A hand-held pipette is worked by one thumb button, which pushes a steel rod down and is lifted again by a spring. Heights are from the rod's shoulder, up positive.

- Rod: 4 mm, stepping to an M3 x 0.5 thread that ends at +8 mm. The button bears on the shoulder.
- Colour cap: sits at +7.5 mm. Its recess is 12.4 mm wide and 3 mm deep, with an 11.8 mm bead 0.7 to 1.1 mm above its rim.
- Return spring: 10.2 mm outside, 9 mm inside, upper end at +6 mm.
- Guide: fixed bush from -20.5 to -4.3 mm, bore 15.4 mm at the top and 15.76 mm at the foot.
- Travel: 14.5 mm down. A fixed ring lies below, at -26 mm.
- Load: 30 N in use, 70 N in a fumble.
- Wiped with 70% ethanol, steamed at 121 °C.
- 20,000 a year.

The skirt has to stay in the bush at rest and clear the ring when pressed. It ends at -9 mm, so 4.7 mm is guided at rest and 2.5 mm is left above the ring at full travel.

It is moulded in PEI, which stays stiff at 121 °C. The outside is 15 mm at the rim and narrows 0.6° a side for draft, with about 0.26 mm of air at the bush's top at rest.

Skirt, shoulder and centre boss are all about 1.5 mm thick, so they cool evenly. The spring seats under the shoulder, around the boss. The boss takes the thumb's push on the rod's shoulder: 70 N / 5.5 mm² = 13 MPa.

The M3 hole is cored and then tapped, which saves an unscrewing core. It runs out through the top, where the cap hides it. The neck's 12.4 mm bead holds the cap's bead by 0.3 mm a side.

CAD program (build123d, mm):

```python
"""Button. Z = 0 is the skirt's rim, 9 mm below the rod's shoulder; Z_BUTTON, Z_BOSS and Z_CAP are the heights of rim, rod's shoulder and cap in the whole pipette."""

from math import radians, tan
from build123d import *

DRAFT = 0.6
SLOPE = tan(radians(DRAFT))
Z_BUTTON = 220
Z_CAP = 236.5
Z_BOSS = 229
BUTTON_R = 7.5
NECK_R = 6.2
NECK_H = 3
BEAD = 0.3
ROD_THREAD = 3


def profile(*points, rounds=()):
    """A half section (radius, height) to revolve; rounds are (index of a point, radius)."""
    with BuildSketch(Plane.XZ) as section:
        Polygon(*points, align=None)
        for k, radius in rounds:
            fillet(section.vertices().sort_by_distance((*points[k], 0))[0], radius)
    return section.sketch


h, boss = Z_CAP - Z_BUTTON, Z_BOSS - Z_BUTTON
top, groove = h + NECK_H, NECK_R - BEAD - 0.1
with BuildPart() as button:
    revolve(profile((6, 0), (BUTTON_R, 0), (BUTTON_R - h * SLOPE, h), (groove, h), (groove, h + 1.3), (NECK_R, h + 1.3),
                    (NECK_R, h + 1.9), (groove, top), (ROD_THREAD / 2, top), (ROD_THREAD / 2, boss), (3, boss), (3.1, top - 1.5),
                    (4.4, top - 1.5), (4.45, h - 1.5), (5.8, h - 1.5), rounds=[(11, 0.35), (12, 0.35), (14, 0.6)]), Axis.Z)

result = button.part
```
